- Wipes the floor behind a robot vacuum cleaner, wetted from above; the owner takes it off to wash it.
- Datum: the robot's axis at the floor, x forward.
- It sits under a rigid plate whose flat underside is 3.6 mm above the floor. The plate's edge follows a radius of 141 mm at the rear and lies at y ±104 mm at the sides.
- The flat starts at x -70.3 mm; ahead of it the plate rises at 30 degrees to climb sills.
- Water drips through the plate at x -76 mm, y 0 and ±55 mm.
- Hook tape glued under the plate holds the cloth, which peels off it.
- Ride height varies a little with wear and carpet edges.
- The robot weighs at most 3.2 kg, or 31 N. Its two wheel springs press down with 10 N each, which leaves at most 11 N for the caster and the cloth.
- One with each robot, 100,000 a year.

To wipe, the cloth must press on the floor even when the robot rides slightly high. A cloth 5 mm thick in a 3.6 mm gap must be squeezed by 1.4 mm, and that spare thickness follows the ride height.

Felt is too stiff for this. Even soft foam takes about 5 kPa to squeeze by a quarter; over 119 cm² that is 60 N, twice the robot's weight, and the robot's tail would ride up on the cloth. So the cloth is a microfibre with a loose pile and a looped back for the hook tape, 5 mm thick when free, that goes down to 3.6 mm under 0.3 kPa. That is 3.6 N in all, a third of the 11 N that the wheel springs leave: a flat plate of 360 g laid on the whole cloth must bring it down to 3.6 mm.

The outline is the plate's own with 0.5 mm over at the rear and sides. The front is straight and stops where the ramp begins, which leaves the ramp bare to climb sills. It still reaches 5.7 mm ahead of the drips, so all the water lands in the cloth. That gives 209 mm of wiping width and about 119 cm² of cloth.

A flat piece with 6.5 mm front corners is cut from the roll on a heated steel-rule die, which melts the edge of the microfibre together so that it doesn't fray in the wash.

CAD program (OpenSCAD, mm):

```openscad
// Mop cloth, a microfibre with a loose pile and a looped back, which 0.3 kPa brings from 5 down to 3.6.
// Its soft pile is 1.4 thicker than the room under its plate, and takes up the scatter of the ride height.

$fn = 96;

BELLY = 10;
MOP_RADIUS = 141;
MOP_HALF = 104;
MOP_Z = 3.6;
MOP_FRONT = -63;
MOP_RAMP = 30;
CLOTH = 5;

MOP_TOP = BELLY - 1.4;
MOP_FOOT_X = MOP_FRONT - (MOP_TOP - 0.8 - MOP_Z) / tan(MOP_RAMP);

module rect(x0, x1, y0, y1, corner) {
    offset(r = corner)
        offset(delta = -corner)
            translate([x0, y0])
                square([x1 - x0, y1 - y0]);
}

module mop_outline(inset, front = MOP_FRONT) {
    intersection() {
        circle(r = MOP_RADIUS - inset, $fn = 360);
        rect(-200, front - inset, inset - MOP_HALF, MOP_HALF - inset, 6 - inset);
    }
}

linear_extrude(height = CLOTH)
    mop_outline(-0.5, MOP_FOOT_X - 0.5);
```
